- Covers a mower's left driven wheel and closes the hood's side. 40,000 a year; sun, mud, knocks of 325 N on average.
- Datum: axle x = 0, centre line y = 0, ground z = 0; nose −x, left −y.
- Wheel: radius 128, centre z 128, from y −223 to −264, seen from outside. The hood moves 9 mm every way in plan and 10 mm up.
- Top shell boss at (−100, −225), z 243; rear cover boss at (144, −225), z 224. Both take 3.9 mm screws from below.
- A bumper screw comes up at (−163, −227), through a ledge whose top is at about z 138.
- The rear cover's skirt has an upright dovetail slot, open below, near (184, −232), from z 75 to 87.
- The bumper's skirt, lower edge z 64, has a notch 6.6 wide at (−162, −257).
- Where the ground rises near (−176, −243), the hood must slide over it.

The hood moves and the wheel doesn't, so the opening is set by the hood's travel. Its radius is 147 mm round a centre at x 3, z 119. With the hood pushed fully back, about 4 mm is left to the tyre.

Round it runs a 3 mm band of ASA, moulded and drawn off outward along the axle, so its hollow inside needs no slide. Tongues of the band reach under the neighbouring shells and end in tabs for the screws. Pins across the draw form their holes.

Screws hold it only from about z 138 upward. The rear foot has a dovetail that slides up into the rear cover's skirt. The front foot has a small key for the bumper's notch. The dovetail keeps the rear foot from being pulled outward, and the key holds the front foot when its skid snags.

A round skid hangs 7 mm below the front foot and meets rising ground before the skirt's edge does. It is hollow, to avoid a thick lump of plastic: a slide from below forms its outside, and a pin from above its hollow.

The part in CadQuery (millimetres):

```python
"""Left arch."""

import math
import cadquery as cq

WALL, SKIN_DRAFT, DRAFT, LEAST_DRAFT, SEAM = 3, 2, 1, 0.6, 0.3
SHUT_OFF = 8  # lean of the edges along which the parting steps up or down
SCREW_HOLE = 4.5
SCREW_PILOT = 3.2
SHELF_Z = 207
SKIRT_Z = 64
SEAM_X = 0
REAR_PLAN = [(SEAM_X + SEAM, 0, 0), (SEAM_X + SEAM, 237.5, 0), (181, 237.5, 4.2), (193, 0, 2000)]  # rear wall
REAR_SKIRT_Z = 75
LEDGE, LEDGE_FALL = [(0, 202, 0), (149, 201, 26), (213, 146, 22), (240, 145.5, 40), (275, 140, 0)], 0.05
ARCH_AT, ARCH_R, ARCH_FALL, ARCH_Y, ARCH_EDGE_R = (13, 112), 163.5, 2, (233, 262.5), 4
ARCH_OPENING = (3, 119, 147)  # x, z, radius
ARCH_SCREWS = [(-100, 225, 243), (144, 225, 224)]  # x, y, top of the tab
TAIL_SCREW, SKID_AT = (-163, 227), (-176, 243)
FOOT_KEY = (-162, 6, 257, 4)  # on the arch's foot: x, length, y of its tip, lean of its sides
TAB_EDGE, TONGUE, GATE_TONGUE_Y = 4.5, 12, 226  # the arch's tabs: rim beside the screw, degrees along the band
DOVETAIL, DOVETAIL_LEAN = (12, 3, 2.5, 1, 0.6), 4  # on the arch's rear end: height, neck, flare, its length and its land


def slope(degrees):
    return math.tan(math.radians(degrees))


def polar(r, degrees, at=(0, 0)):
    return at[0] + r * math.cos(math.radians(degrees)), at[1] + r * math.sin(math.radians(degrees))


def outline(corners, grow=0, at="XY", z=0):
    """A closed wire from (u, v) or (u, v, radius) corners, offset outward by grow."""
    points = [cq.Vector(c[0], c[1]) for c in corners]
    hand = math.copysign(1, sum(a.cross(b).z for a, b in zip(points, points[1:] + points[:1])))
    path = cq.Workplane(at).workplane(offset=z)
    for k, corner in enumerate(corners):
        before = (points[k] - points[k - 1]).normalized()
        after = (points[(k + 1) % len(points)] - points[k]).normalized()
        n1, n2 = (cq.Vector(t.y, -t.x) * hand for t in (before, after))
        tip = points[k] + (n1 + n2) * (grow / (1 + n1.dot(n2)))
        turn = math.atan2(before.cross(after).z, before.dot(after))
        radius = corner[2] if len(corner) > 2 else 0
        run = [tip]
        if radius:
            radius = max(radius + math.copysign(1, turn * hand) * grow, 0.3)
            reach, inward = radius * math.tan(abs(turn) / 2), (after - before).normalized()
            run = [tip - before * reach, tip + inward * (radius * (1 / math.cos(turn / 2) - 1)), tip + after * reach]
        path = path.lineTo(run[0].x, run[0].y) if k else path.moveTo(run[0].x, run[0].y)
        if radius:
            path = path.threePointArc(run[1], run[2])
    return path.close()


def loft(wires):
    return cq.Workplane(obj=cq.Solid.makeLoft(wires, True))


def prism(corners, z0, z1, draft=0, at="XY", true_at=None):
    """The outline from z0 to z1. It has its size at true_at (or z0), and shrinks upward by the draft."""
    if not draft:
        return outline(corners, 0, at, z0).extrude(z1 - z0)
    level = z0 if true_at is None else true_at
    return loft([outline(corners, (level - z) * slope(draft), at, z).val() for z in (z0, z1)])


def post(x, y, z0, z1, d, draft):
    """A round column that is d across at z0, and swells toward z1 by the draft."""
    height = z1 - z0
    cone = cq.Solid.makeCone(d / 2, d / 2 + height * slope(draft), height, cq.Vector(x, y, z0), cq.Vector(0, 0, 1))
    return cq.Workplane(obj=cone)


def pilot(x, y, mouth, floor):
    """The cored hole for a thread-forming screw."""
    return post(x, y, mouth, floor, SCREW_PILOT, -LEAST_DRAFT)


def ledge_front(lift=0, x=0):
    half = [(0, LEDGE[0][1], 3000), *LEDGE[1:], (LEDGE[-1][0], 40, 0)]
    plane = cq.Plane((x, 0, x * LEDGE_FALL), (0, 1, 0), (1, 0, 0))
    return outline(half + [(-y, z, r) for y, z, r in half[:0:-1]], lift, plane)


def under_ledge(lift=0):
    """All that lies under the ledge, or under a skin that far above it."""
    front = ledge_front(lift, -540).val()
    return cq.Workplane(obj=cq.Solid.extrudeLinear(front, [], cq.Vector(1, 0, LEDGE_FALL) * 420))


def ledge_z(x, y):
    """Height of the ledge on its outer flat."""
    (y0, z0, _), (y1, z1, _) = LEDGE[2:4]
    return z0 + (y - y0) * (z1 - z0) / (y1 - y0) + x * LEDGE_FALL


def horseshoe(x, z, r, y, foot=40):
    """The side outline of a wheel arch at y: a round top on two legs that spread by the draft."""
    left, right = polar(r, 180 - 1.5, (x, z)), polar(r, 1.5, (x, z))
    spread = (left[1] - foot) * slope(1.5)
    return (
        cq.Workplane("XZ", origin=(0, y, 0))
        .moveTo(*left)
        .threePointArc((x, z + r), right)
        .lineTo(right[0] + spread, foot)
        .lineTo(left[0] - spread, foot)
        .close()
        .val()
    )


def arch_body(grow, y0, y1, foot=40):
    """The arch's band on the +y side, filled, from y0 to y1."""
    def radius(y):
        return ARCH_R + grow - ARCH_FALL * (y - ARCH_Y[0]) / (ARCH_Y[1] - ARCH_Y[0])

    return loft([horseshoe(*ARCH_AT, radius(y), y, foot) for y in (y0, y1)])


def outboard_of(y):
    """All beyond a plane that leans by the draft, and lies at y over the arch."""
    lean = [(y + (ARCH_AT[1] + ARCH_R - z) * slope(LEAST_DRAFT), z) for z in (300, 20)]
    return prism(lean + [(280, 20), (280, 300)], -200, 200, at="YZ")


def foot_key():
    """The plan of the key by which the bumper holds an arch's foot when its skid snags."""
    x, long, tip, lean = FOOT_KEY
    return [(x + s * (long / 2 + depth * slope(lean)), tip - depth) for s, depth in ((-1, 10), (1, 10), (1, 0), (-1, 0))]


def under_level(z, y):
    """All under a level that falls outward by the draft, and lies at z at y."""
    level = [(v, z + (y - v) * slope(LEAST_DRAFT)) for v in (200, 280)]
    return prism(level + [(280, 0), (200, 0)], -250, 250, at="YZ")


def arch_tongue(start, end, y):
    """A wedge between two angles about the arch's centre, in which the band runs on inboard as far as y."""
    wedge = [ARCH_AT, polar(200, start, ARCH_AT), polar(200, end, ARCH_AT)]
    return prism(wedge, -ARCH_Y[0] - 5, -y, SHUT_OFF, at="XZ", true_at=-y)


def arch_tab(x, y, reach):
    """The plan of a tab, from the band out past its screw."""
    tip, inboard, outboard = x - math.copysign(7, reach), y - TAB_EDGE, ARCH_Y[0]
    plan = [
        (tip, inboard),
        (x + reach, inboard),
        (x + reach, outboard),
        (tip + math.copysign(outboard - inboard, reach) * slope(SHUT_OFF), outboard),
    ]
    return prism(plan, 100, 300).cut(arch_body(-1, 200, 240, 30))


def arch_dovetail():
    """It ties the arch's rear end to the rear cover, and slides up into a slot in that cover's skirt."""
    high, neck, flare, run, land = DOVETAIL
    top = REAR_SKIRT_Z + high
    x = REAR_PLAN[2][0] + (SHELF_Z - top) * slope(SKIN_DRAFT)
    y = ARCH_Y[0] + (ARCH_AT[1] + ARCH_R - REAR_SKIRT_Z) * slope(LEAST_DRAFT)
    plan = [
        (x - 15, y),
        (x - 15, y - neck),
        (x - land - run, y - neck),
        (x - land, y - neck - flare),
        (x + 5, y - neck - flare),
        (x + 5, y),
    ]
    body = prism(plan, REAR_SKIRT_Z - 1, top, DOVETAIL_LEAN, true_at=top)
    side = prism([(x - 20, 60), (x, 60), (x, top), (x - 20, top)], -y - 5, -y + 15, DRAFT, at="XZ", true_at=-y)
    return body.intersect(side).cut(outboard_of(ARCH_Y[0])).cut(arch_body(-WALL, ARCH_Y[0] - 16, 270, 30))


def arch_blank():
    """The arch as cavity and core leave it, drawn off outward along the axle, before slides form the screw holes and the skid."""
    inboard, outboard = ARCH_Y

    def edged(body, inset, radius):
        face = [(0, 20), (outboard - inset + 1, 20), (outboard - inset - 5.5, 300), (0, 300)]
        return body.intersect(prism(face, -200, 200, at="YZ")).faces(">Y").edges("not <Z").fillet(radius)

    x, z, r = ARCH_OPENING
    opening = loft([horseshoe(x, z, r - dy * slope(DRAFT), 260 + dy, 30) for dy in (-25, 10)])
    (x0, y0, z0), (x1, y1, z1), (x2, y2) = *ARCH_SCREWS, TAIL_SCREW
    z2 = ledge_z(x2, y2)

    def rise(z):
        return math.degrees(math.asin((z - ARCH_AT[1]) / ARCH_R))

    # tongues of the band run under the shells, and end in tabs for the screws; a fourth at the crown takes the gate
    tongues = [
        arch_tongue(180, 180 - rise(z0) - TONGUE, y0 - TAB_EDGE).cut(under_level(z0 - WALL, y0)),
        arch_tongue(0, rise(z1) + TONGUE, y1 - TAB_EDGE).cut(under_level(z1 - WALL, y1)),
        arch_tongue(180, 180 - rise(z2) - TONGUE, y2 - TAB_EDGE).cut(under_ledge()),
        arch_tongue(88, 92, GATE_TONGUE_Y),
    ]
    trim = cq.Workplane("XY", origin=(0, inboard - 5, 30)).rect(398, 30).extrude(260).cut(outboard_of(inboard))
    for tongue in tongues:
        trim = trim.cut(tongue)

    arch = (
        edged(arch_body(0, inboard - 15, 270), 0, ARCH_EDGE_R)
        .cut(edged(arch_body(-WALL, inboard - 16, 270, 30), WALL, WALL / 2))
        .cut(opening)
        .cut(trim)
    )
    for x, y, z, reach in ((x0, y0, z0, 30), (x1, y1, z1, -30)):
        arch = arch.union(arch_tab(x, y, reach).intersect(under_level(z, y)).cut(under_level(z - WALL, y)))

    boss_plan = [(x2 - 4.2, y2 - TAB_EDGE), (x2 + 4.2, y2 - TAB_EDGE), (x2 + 4, y2 + 4, 3.5), (x2 - 4, y2 + 4, 3.5)]
    tail_boss = prism(boss_plan, z2 - 2, z2 + 12).intersect(under_level(z2 + 11, y2))
    arch = arch.union(arch_tab(x2, y2, 20).intersect(under_ledge(WALL)).union(tail_boss).cut(under_ledge()))
    arch = arch.union(arch_dovetail())

    # a foot under the bumper's tail carries the skid
    skid = [(SKID_AT[0] - 12, inboard), (-150, inboard), (-150, 251), (SKID_AT[0] - 10, 251, 7)]
    for plan in (skid, foot_key()):
        foot = prism(plan, 50, 80).intersect(under_level(SKIRT_Z + WALL, outboard)).intersect(outboard_of(inboard))
        arch = arch.union(foot)
    rear = cq.Workplane("XY", origin=(120, 240, 20)).rect(200, 100).extrude(80)
    return arch.cut(under_level(SKIRT_Z, outboard)).cut(rear.intersect(under_level(REAR_SKIRT_Z, outboard)))


def arch_skid():
    return post(*SKID_AT, SKIRT_Z - 7, SKIRT_Z + 1, 13, 3)


def arch_cores():
    """What pins take out of the arch: from above the holes of two tabs and the hollow of the skid, from below the pilot of the bumper's screw."""
    foot = ledge_z(*TAIL_SCREW)
    holes = [post(x, y, z - WALL - 0.5, z + 3, SCREW_HOLE, DRAFT) for x, y, z in ARCH_SCREWS]
    return [*holes, post(*SKID_AT, SKIRT_Z - 4.5, SKIRT_Z + WALL + 3, 8.5, 3), pilot(*TAIL_SCREW, foot - 3, foot + 11.5)]


def make_right_arch():
    arch = arch_blank().union(arch_skid())
    for core in arch_cores():
        arch = arch.cut(core)
    return arch


result = make_right_arch().mirror("XZ")
```
